- Covers the paper printer in the front of an outdoor controller. The operator must see the printout with the door shut.
- The opening is 116 wide and 146 high, in a flat upright panel. The door lies on the panel.
- Datum: the middle of the opening's lower edge. Two torque hinges sit below it at ±45, each with two M4 screws 14 apart, 18 below the datum. Their nuts sit behind the door, in 12 mm holes in the panel. The hinge axis is 33 below.
- Each hinge holds 0.35 N m. The open door must stay at any angle.
- A finger pull is fixed by one M4 screw on the centre line, 140 above the datum.
- Rain, sun, 0 to 45 °C; 100 a year.

A clear view asks for a transparent sheet. I take 5 mm acrylic: it stands sunlight, and the laser cuts outline and holes in one pass and leaves a smooth edge. A moulded door would need a tool for 100 pieces a year.

The sheet is 140 x 190 mm. It laps the opening by 12 mm at the sides and 14 at the top, and by 30 at the bottom, where the hinge screws need solid material. Their holes lie 12 mm from the edge. All five are 4.5 mm, so M4 screws don't press on their sides and start cracks. The corners have a 4 mm radius.

The door weighs 0.16 kg, with its middle 98 mm from the hinge axis. Held level, that is 0.15 N m against 0.70 from both hinges, so it stays where it is left.

The part in CadQuery (millimetres):

```python
"""Printer door. The origin is the middle of its rear face, 65 above the brief's datum; y points up, z away from the panel. DOOR_AT, its place on the controller, cancels out."""

import cadquery as cq

SIDES = (1, -1)
DOOR, DOOR_AT = (140, 190), (62, 195)

HINGES_Y = [DOOR_AT[0] + s * 45 for s in SIDES]
DOOR_FOOT = DOOR_AT[1] - DOOR[1] / 2
DOOR_SCREWS = [(y + s * 7, DOOR_FOOT + 12) for y in HINGES_Y for s in SIDES]
DOOR_PULL = (DOOR_AT[0], DOOR_AT[1] + DOOR[1] / 2 - 20)


def make_printer_door():
    return (
        cq.Workplane("XY")
        .box(DOOR[0], DOOR[1], 5, centered=(True, True, False))
        .edges("|Z")
        .fillet(4)
        .faces(">Z")
        .workplane(origin=(-DOOR_AT[0], -DOOR_AT[1], 0))
        .pushPoints([*DOOR_SCREWS, DOOR_PULL])
        .hole(4.5)
    )


result = make_printer_door()
```
